This part screws into a size 40 tool holder, and the milling spindle's gripper pulls on it to seat the taper. Heights count from the holder's end face, plus toward the spindle.

- Holder: M16 × 2 hole, usable to −32; counterbore 17 H7, 8 deep, mouth chamfered 0.5; flat end face 23 across.
- Gripper: knob 19 f7; neck 14 f7 from 12 up; pulling face at 20 ± 0.1 on the knob's rim, sloping 15° toward the holder inward. Fingers clear a root radius of 1.5.
- Drawbar: strikes the end face at 26 ± 0.1; feeds 70 bar coolant through a 7 mm passage, on into the holder.
- Seal: bought O-ring 14 × 1.5, in the counterbore.
- Spanner: 19 mm open-ended, 50 N m.

Pull is 15 kN at every tool change, without yielding at 1.5 times that or denting. Speed reaches 12,000 rpm. Make 20,000 a year.

The pulling face needs a hard skin and the thread a tough core, so the stud is turned from 20MnCr5 bar, case-hardened with thread and bore masked, then ground.

- A 23 mm collar seats metal to metal and fixes the pulling height. Two opposed flats, 18.9 mm apart, take the spanner, keep balance and leave more seat than a hexagon.
- The 7 mm bore matches the coolant passage. The smallest section is the 13 mm undercut, where the thread tool runs out: 22,500 N / 94 mm² = 239 MPa, before preload.
- R1.2 under the knob eases the notch and clears the fingers.
- The O-ring's groove has a 14.6 mm floor, for about 18% squeeze, and is 2 mm wide, for swelling.
- A relief between pilot and seat frees the grinding wheel's corner. Both bore mouths are 60° centres, so pilot, seat, neck and knob are ground in one holding.

The model, in build123d:

```python
"""Stud."""

from math import radians, tan
from build123d import *

LENGTH, TOP = 54, 26
TIP = TOP - LENGTH
PLAY, KNOB_PLAY = 0.025, 0.03  # the middle of ISO 286 f7: for neck and pilot (10 to 18), and for the knob (18 to 30)
KNOB_D, NECK_D = 19 - KNOB_PLAY, 14 - PLAY
PULL_Z, PULL_ANGLE, RIM_R = 20, 15, 0.4
LEAD_L, LEAD_ANGLE, LEAD_R = 2, 30, 1
ROOT_R = 1.2  # blend under the knob
BAND_D, BAND_Z, RUN_OUT = 14.2, 10.5, 0.3  # the neck's foot stays as turned, where the wheel runs out
COLLAR_D, COLLAR_L, EDGE, FLATS = 23, 3.6, 0.2, 18.9
CONE_ANGLE, CONE_R = 45, 1.2
PILOT_D, PILOT_L, ENTRY = 17 - PLAY, 6.4, 0.4
RELIEF_W = 0.8
RELIEF_D, RELIEF_R = 16.5, 0.4  # its floor
SEAT_D, DISH_ANGLE = 18.5, 3  # it is dished into the seat up to this diameter, so that the wheel's corner runs free
GROOVE_Z, GROOVE_W = -3, 2
GROOVE_D = 14.6  # squeezes the ring by 18% in the counterbore
GROOVE_R, GROOVE_EDGE = 0.4, 0.1  # floor radii against cracks, and broken edges that spare the ring
THREAD_D, PITCH, FLANK_ANGLE = 16, 2, 30
THREAD_PLAY = 0.12  # off crest, flanks and root: the middle of 6g on the pitch diameter
THREAD_L, THREAD_START, THREAD_LEAD_ANGLE = 17, 1, 30  # the length takes in both leads; the helix starts before the tip
UNDERCUT_D, UNDERCUT_R = 13, 0.8
BORE_D = 7  # right through
CENTRE_D, CENTRE_ANGLE = 8, 60  # each mouth is a centre for grinding


def slope(angle):
    return tan(radians(angle))


VEE_H = PITCH / 2 / slope(FLANK_ANGLE)  # ISO 68-1: the crest lies H/8 under the vee's point, and the root has a radius of H/6
CREST_D, CORE_R = THREAD_D - THREAD_PLAY, VEE_H / 6
THREAD_DEPTH = 7 / 8 * VEE_H - CORE_R
CORE_D = CREST_D - 2 * THREAD_DEPTH
THREAD_LEAD = (CREST_D - UNDERCUT_D) / 2 / slope(THREAD_LEAD_ANGLE)
CONE_Z = COLLAR_L + (COLLAR_D - BAND_D) / 2 / slope(CONE_ANGLE)
ROOT_Z = PULL_Z - (KNOB_D - NECK_D) / 2 * slope(PULL_ANGLE)
DISH_Z = (SEAT_D - RELIEF_D) / 2 * slope(DISH_ANGLE)
GROOVE_LOW, GROOVE_HIGH = GROOVE_Z - GROOVE_W / 2, GROOVE_Z + GROOVE_W / 2
THREAD = [(UNDERCUT_D, TIP, 0), (CREST_D, TIP + THREAD_LEAD, 0), (CREST_D, TIP + THREAD_L - THREAD_LEAD, 0)]
UNDERCUT = [(UNDERCUT_D, TIP + THREAD_L, UNDERCUT_R), (UNDERCUT_D, -PILOT_L, UNDERCUT_R)]
PILOT = [(PILOT_D - 2 * ENTRY, -PILOT_L, 0), (PILOT_D, ENTRY - PILOT_L, 0)]
GROOVE = [(PILOT_D, GROOVE_LOW - GROOVE_EDGE, 0), (PILOT_D - 2 * GROOVE_EDGE, GROOVE_LOW, 0), (GROOVE_D, GROOVE_LOW, GROOVE_R),
          (GROOVE_D, GROOVE_HIGH, GROOVE_R), (PILOT_D - 2 * GROOVE_EDGE, GROOVE_HIGH, 0), (PILOT_D, GROOVE_HIGH + GROOVE_EDGE, 0)]
RELIEF = [(PILOT_D, -RELIEF_W, 0), (RELIEF_D, (PILOT_D - RELIEF_D) / 2 - RELIEF_W, RELIEF_R), (RELIEF_D, DISH_Z, RELIEF_R), (SEAT_D, 0, 0)]
SEAT = [(COLLAR_D - 2 * EDGE, 0, 0), (COLLAR_D, EDGE, 0)]
KNOB = [(KNOB_D - 2 * LEAD_L * slope(LEAD_ANGLE), TOP, LEAD_R), (KNOB_D, TOP - LEAD_L, 0), (KNOB_D, PULL_Z, RIM_R)]
NECK = [(NECK_D, ROOT_Z, ROOT_R), (NECK_D, BAND_Z + RUN_OUT, 0), (BAND_D, BAND_Z, 0)]
CONE = [(BAND_D, CONE_Z, CONE_R), (COLLAR_D, COLLAR_L, 0)]

corners = THREAD + UNDERCUT + PILOT + GROOVE + RELIEF + SEAT + (KNOB + NECK + CONE)[::-1]
with BuildPart() as stud:
    # Turned outline with its seal groove and blends
    with BuildSketch(Plane.XZ) as half:
        Polygon((0, TIP), *[(d / 2, z) for d, z, _ in corners], (0, TOP), align=None)
        for d, z, blend in corners:
            if blend:
                fillet(half.vertices().sort_by_distance((d / 2, z))[0], blend)
    revolve(axis=Axis.Z)
    # Coolant bore, with a centre in each mouth
    with Locations(Plane.XY.offset(TOP), Plane.YX.offset(-TIP)):
        CounterSinkHole(BORE_D / 2, CENTRE_D / 2, counter_sink_angle=CENTRE_ANGLE)
    # Spanner flats
    with BuildSketch(Plane.XY.offset(-RELIEF_W)):
        Circle(COLLAR_D)
        Rectangle(2 * COLLAR_D, FLATS, mode=Mode.SUBTRACT)
    extrude(amount=CONE_Z, mode=Mode.SUBTRACT)
    # Right-hand thread: one turn of the round-rooted groove, repeated at each pitch
    with BuildLine(mode=Mode.PRIVATE) as helix:
        Helix(PITCH, PITCH, CORE_D / 2)
    apex, height = CORE_D / 2 - CORE_R, CORE_R + THREAD_DEPTH + 0.1
    with BuildSketch(Plane.XZ) as vee:
        Polygon((apex, 0), *[(apex + height, side * height * slope(FLANK_ANGLE)) for side in (-1, 1)], align=None)
        fillet(vee.vertices().sort_by(Axis.X)[0], CORE_R)
    turn = sweep(path=helix.line, is_frenet=True, mode=Mode.PRIVATE)
    for i in range(THREAD_L // PITCH + 2):
        with Locations((0, 0, TIP - THREAD_START + i * PITCH)):
            add(turn, mode=Mode.SUBTRACT)

result = stud.part
```
